Design the bar that clamps sealing film just behind a descending knife. Datum: the knife's rear face, film surface, middle of the film; y to the rear.

Two 4 mm shoulder screws hang from the knife's carrier at x ±28, y 8, each with an M3 thread 5 long. Springs 12 mm across stand round them and press on the bar's top, which rests at z 8. Together they push with 32 N at rest and 64 N at the end of the stroke. A soft pad, 112 x 11 x 1, will be bonded underneath from y 1 to 12. At rest, pad and bar must stay 1.8 above the film.

The film lies on a flat that ends at y 11 and then slopes away. As the film is fed, two fences, 116 apart and 1.2 high, run past the bar's ends. When a new roll is threaded, a stiff card comes from the rear and has to slip under the bar. Yearly need: 400.

The bar has to spread two spring forces evenly over the film and let a card in from behind. I mill it from 6061 in two set-ups, underside first.

It is 112 wide, which leaves 2 mm to each fence. That puts the springs at its quarter points, with 28 mm of overhang outside each. At 64 N the overhang bends with 0.571 x 28² / 2 = 224 N mm, only about 4 MPa at the screw holes.

A step 1 mm deep takes the pad and leaves 5.2 mm of metal above it, enough for the screws' 5 mm threads. Behind the pad a heel comes down level with it. The heel hangs over the slope, so the pad alone clamps. It covers the pad's rear edge, which the card would otherwise catch. A 4 mm bevel at 45° behind the heel leads the card under. The bar ends at y 18, so the springs, which reach y 14, seat fully.

The model, in CadQuery:

```python
"""Hold-down. Clamps the film behind the knife, on the tail of the shuttle that feeds it.

Drawn in the machine's coordinates: the brief's datum is at (0, 116, 123).
"""

import cadquery as cq

FILM_Z = 123
CUT_Y = 115
BLADE_T = 1
HOLD_Y = 124
HOLD_X = 28
HOLD_Z = (FILM_Z + 1.8, 131)
HOLD_W, HOLD_FRONT, HOLD_HEEL, HOLD_LEAD, PAD_T = 112, CUT_Y + BLADE_T + 1, (128, 134), 4, 1  # the shuttle's fences pass beside it; its heel leads the card under

HOLD_POINTS = [(x, HOLD_Y) for x in (HOLD_X, -HOLD_X)]

(heel, rear), (under, top) = HOLD_HEEL, HOLD_Z
bar = (
    cq.Workplane("YZ")
    .polyline([(HOLD_FRONT, under + PAD_T), (heel, under + PAD_T), (heel, under), (rear - HOLD_LEAD, under), (rear, under + HOLD_LEAD),
               (rear, top), (HOLD_FRONT, top)])
    .close()
    .extrude(HOLD_W / 2, both=True)
    .faces(">Z")
    .workplane(origin=(0, 0, top))
    .pushPoints(HOLD_POINTS)
    .hole(3)
)

result = bar
```
